Seen from the front, a robot's right shoulder is a bare fork that turns with the arm, and this part covers its front half. Relative to the shoulder's roll axis (x outward, y rearward, z up) the fork's front cheek reaches y −22.5 with screw heads to −23.2, and has two bosses ending at y −23.5 with 1.6 mm holes at x −13, z ±5; the fork's base runs inward to x −26.5 and is 20 mm high. The rear cover meets this one at y = 0 and sends a screw tube forward to y −10 at x −17.6, z 14.3, the upper arm, 18.9 mm deep to each side of the middle, swings outward through 100° inside, and the torso's side is at x −27. No screw may show in front; the yearly need is 2,000.

No screw may show in front, so this half only receives. A boss for the rear cover's screw ends at y −10, and two pegs with 1.4 mm pins enter the fork's bosses. The pins fix its position and stop it turning; the one long screw draws it on.

The face is domed to about 26.7 mm. With a 1.4 mm wall it clears the fork's screw heads by more than 1 mm. The inner edge is at x −24, some 3 mm from the torso, as the whole shoulder turns past it.

Most of the rim is cut back to y −19.3, which leaves the swinging upper arm 0.4 mm. A second gap, 23 mm high, passes the fork's base. The upper inner corner keeps its full depth, and the screw boss stands there.

ABS, injection moulded, gives a tough, coloured surface without paint. All gaps open toward the seam, so a plain two-part tool is enough.

CAD program (CadQuery, mm):

```python
"""Right shoulder front. It is drawn as the left one, with x outward from the roll axis, and mirrored at the end: in the result, outward is -x."""

import math
import cadquery as cq

HORN_FACE = 19.5
WALL = 1.4  # covers
PILOT_D = 1.6  # for 2 mm screws
BOSS_D = 4.2
LEAD_IN = 0.3
CHEEK = 3
CHEEK_OUT = HORN_FACE + CHEEK
COVER_PILOT = (5, 13)  # bosses on each cheek: to each side, and from the axis toward the base
COVER_SEAT = CHEEK_OUT + 1
SHOULDER_PROFILE = ((-24, -20.3, 3.5, 0.9), (16.2, -12.2, 13.4), (16.2, 12.6, 13.4, 1.8), (-24, 20.8, 3.5))
SHOULDER_CROWN = (-6, 330, ((-26, 25.7), (0, 26.7), (26, 25.7)))
SHOULDER_POST = (-17.6, 14.3)
ARM_SIDE = 18.9
FORWARD = cq.Vector(0, -1, 0)


def tan(degrees):
    return math.tan(math.radians(degrees))


def rectangle(u0, v0, u1, v1, radius=0):
    return ((u0, v0, radius), (u1, v0, radius), (u1, v1, radius), (u0, v1, radius))


def outline(corners):
    """A wire through corners, each rounded by its radius; a fourth number bows the next side outward."""
    path = cq.Workplane("XY").moveTo(*corners[0][:2])
    for a, b in zip(corners, (*corners[1:], corners[0])):
        path = path.sagittaArc(b[:2], -a[3]) if len(a) > 3 else path.lineTo(*b[:2])
    face = cq.Face.makeFromWires(path.wire().val())
    for u, v, radius, *_ in corners:
        if radius:
            corner = min(face.Vertices(), key=lambda vertex: math.dist(vertex.toTuple(), (u, v, 0)))
            face = face.fillet2D(radius, [corner])
    return face.outerWire()


def section(corners, inset, height):
    wire = outline(corners)
    if abs(inset) > 1e-6:
        wire = wire.offset2D(-inset, "intersection")[0]
    return wire.moved(cq.Location((0, 0, height)))


def crown_body(crown, inset):
    """All that lies under a doubly curved face: its ridge line, swung about an axis far below."""
    u, radius, rows = crown
    axis_z = max(height for _, height in rows) - radius
    ridge = [(v, height - inset) for v, height in rows]
    swing = min(80, math.degrees(110 / radius))
    return (
        cq.Workplane("YZ", origin=(u, 0, 0))
        .spline(ridge)
        .lineTo(rows[-1][0], axis_z)
        .lineTo(rows[0][0], axis_z)
        .close()
        .revolve(2 * swing, (0, axis_z), (1, axis_z))
        .rotate((u, 0, axis_z), (u, 1, axis_z), -swing)
    )


def pad(corners, height, edge=0, crown=None, inset=0, start=0, draft=1.5):
    """An outline raised forward with draft, topped flat or by a crown, its edge rounded. With inset, the room inside a wall that thick."""
    low, top = start - bool(inset), height + 1 if crown else height - inset
    sections = [section(corners, inset + (z - start) * tan(draft), z) for z in (low, top)]
    body = cq.Workplane(obj=cq.Solid.makeLoft(sections, True))
    if crown:
        body = body.intersect(crown_body(crown, inset))
    if edge:
        body = body.faces(">Z").edges().fillet(max(edge - inset, 0.5))
    return body.rotate((0, 0, 0), (1, 0, 0), 90)


def opening(corners, height, start=-2):
    """A gap in a cover's rim, from the seam up to height."""
    return pad(corners, height, start=start, draft=3)


def rod(at, diameter, length, draft):
    cone = cq.Solid.makeCone(diameter / 2, diameter / 2 + length * tan(draft), length, cq.Vector(*at), FORWARD)
    return cq.Workplane(obj=cone)


def boss(at, length=40):
    """A boss for a tapping screw that enters at its tip."""
    return rod(at, BOSS_D, length, 0.55)


def pilot(at, depth, diameter=PILOT_D):
    return rod(at, diameter, depth, -0.55)


def dowel(at, diameter, length):
    """A pin with a chamfered tip."""
    return cq.Workplane("XZ", origin=at).circle(diameter / 2).extrude(-length).faces(">Y").chamfer(LEAD_IN)


def peg(at, length=12, diameter=3.4):
    """A post that bears at a hole, and locates in it."""
    return rod(at, diameter, length, 0.6).union(dowel(at, 1.4, 1.8))


def shoulder_form(inset=0):
    return pad(SHOULDER_PROFILE, 27, 2.8, SHOULDER_CROWN, inset)


def make_left_shoulder_front():
    post = (SHOULDER_POST[0], -10, SHOULDER_POST[1])
    upper, lower = [(-COVER_PILOT[1], -COVER_SEAT, z) for z in (COVER_PILOT[0], -COVER_PILOT[0])]
    swing = ((-22.5, -40, 0), (40, -40, 0), (40, 40, 0), (-8, 40, 0), (-8, 0, 0), (-22.5, 0, 0))

    cover = (
        shoulder_form()
        .cut(shoulder_form(WALL))
        .cut(opening(swing, ARM_SIDE + 0.4))
        .cut(opening(rectangle(-40, -11.6, -14.4, 11.6), CHEEK_OUT + 0.3))
    )

    # Bosses and pegs, ended inside the wall that they grow from.
    room = shoulder_form(WALL / 2)
    for feature in (boss(post), peg(upper), peg(lower)):
        cover = cover.union(feature.intersect(room))
    return cover.cut(pilot(post, 12))


result = make_left_shoulder_front().mirror("YZ")
```
